Muck must not leak out at the back of a cutterhead. Close the gap between its back plate and the skirt round it. Four a year.

Radii are from the head's axis, and zero height is the back plate's front face. The back plate ends at radius 342. The skirt, a rolled and welded shell, has a bore of radius 352 and begins 5 mm behind zero. Four ribs stand on the back plate and end at radius 324. The chamber in front is 75 mm deep and full of moving rock chips, under 0.5 bar of suction.

Your piece joins both neighbours, and also holds the skirt's rear edge in place.

The gap is only 10 mm wide, so a flat ring laid over it is enough. It is laser-cut from 10 mm S355, with no machining.

The inner radius of 325 lets the ring lie 17 mm on the back plate and pass the ribs' ends by 1 mm. The overlap gives an edge for a fillet weld and lets the ring be centred freely before welding.

Outside, the ring is cut to radius 351, 1 mm less than the skirt, since a rolled shell is not truly round. Three short lands reach to within 0.1 mm. They centre the skirt, and the fitter grinds them where it is tight.

Suction puts almost no load on so narrow a strip. The 10 mm are there for welding and for wear by the chips, and they take little of the chamber's 75 mm depth.

The model, in CadQuery:

```python
"""Head ring. Closes the chamber between the head's back and its skirt."""

import math
import cadquery as cq

FIT = 0.1
WELD_GAP = 1
LAND_ARC = 3  # half a land's width in degrees
HEAD_RING_R = 325
HEAD_RING_T = 10
SKIRT_R = 352
SKIRT_LANDS = (95, 190, 320)  # the ring touches the skirt only on these, which the fitter dresses


def sin(degrees):
    return math.sin(math.radians(degrees))


def cos(degrees):
    return math.cos(math.radians(degrees))


def polar(radius, degrees):
    return radius * cos(degrees), radius * sin(degrees)


def land(inner, outer, start, end, thickness):
    return (
        cq.Workplane("XY")
        .moveTo(*polar(inner, start))
        .lineTo(*polar(outer, start))
        .threePointArc(polar(outer, (start + end) / 2), polar(outer, end))
        .lineTo(*polar(inner, end))
        .close()
        .extrude(thickness)
    )


ring = cq.Workplane("XY").circle(SKIRT_R - WELD_GAP).circle(HEAD_RING_R).extrude(HEAD_RING_T)
for angle in SKIRT_LANDS:
    ring = ring.union(
        land(SKIRT_R - 2 * WELD_GAP, SKIRT_R - FIT, angle - LAND_ARC, angle + LAND_ARC, HEAD_RING_T)
    )

result = ring
```
